The deck of a 70 t cart overhangs its main girder by 280 mm. I need the bracket that props this overhang, eight per cart.

Datum: the girder's outer face and the deck's underside. A side channel runs parallel to the girder, the inner face of its web 256.5 mm out. Its upper flange is 9 mm thick, lies against the deck and reaches back to 185.5 mm. Its lower flange starts 211 mm down. A weld runs along the corner between girder and deck. At the axles a bearing pad projects 47.5 mm from the girder with its top 180 mm down, and the bracket should bear on it. The same bracket serves away from the axles.

Each one takes up to 12 kN of spread payload, centred 140 mm out.

This is a short cantilever: 12 kN at 140 mm makes 1.7 kN m at the girder. A 15 mm S235 plate, 180 mm deep and sniped to 168 at the root, works at about 24 MPa. The depth comes from the pad, which the plate stands on at the axles, and one depth for all eight keeps it a single laser-cut part.

The plate reaches the full 256.5 mm, so it's welded to girder, deck and channel web and also holds the channel upright. Its outer upper corner is cut away to pass the channel's flange, 5 mm clear of the tip and 6 mm clear below, with a 6 mm radius in the corner.

At the girder the upper corner is cut off by 12 mm at 45°, so the long weld there runs through without a stop. The lower edge is straight and ends 31 mm above the channel's lower flange.

CAD program (CadQuery, mm):

```python
"""Rib."""

import cadquery as cq

GAUGE = 1435
DECK_W = 2400
DECK_LIP = 15
WHEEL_W = 160
FLANGE_T = 25
WEB_T = 15
FLANGE_PLAY = 3  # between the root of the cart wheel's flange and the rail's head
WHEEL_X = GAUGE / 2 - FLANGE_PLAY - FLANGE_T + WHEEL_W / 2
SIDE_X = DECK_W / 2 - DECK_LIP
CHANNEL_W, CHANNEL_T = 80, 9
GIRDER_W = 300
GIRDER_END_H = 180
GIRDER_OUT = WHEEL_X + GIRDER_W / 2
SNIPE = 12
OVERHANG = SIDE_X - CHANNEL_T - GIRDER_OUT


def overhang_outline(*lower_edge):
    """From the girder along the deck, round the channel's upper flange, then back by the lower edge."""
    cope, notch = OVERHANG + CHANNEL_T - CHANNEL_W - 5, CHANNEL_T + 6
    return (
        cq.Workplane("XY")
        .moveTo(0, -SNIPE)
        .lineTo(SNIPE, 0)
        .lineTo(cope, 0)
        .lineTo(cope, -notch + 6)
        .tangentArcPoint((cope + 6, -notch), relative=False)
        .lineTo(OVERHANG, -notch)
        .lineTo(OVERHANG, -GIRDER_END_H)
        .polyline(lower_edge, includeCurrent=True)
        .close()
    )


rib = overhang_outline((0, -GIRDER_END_H)).extrude(WEB_T)

result = rib
```
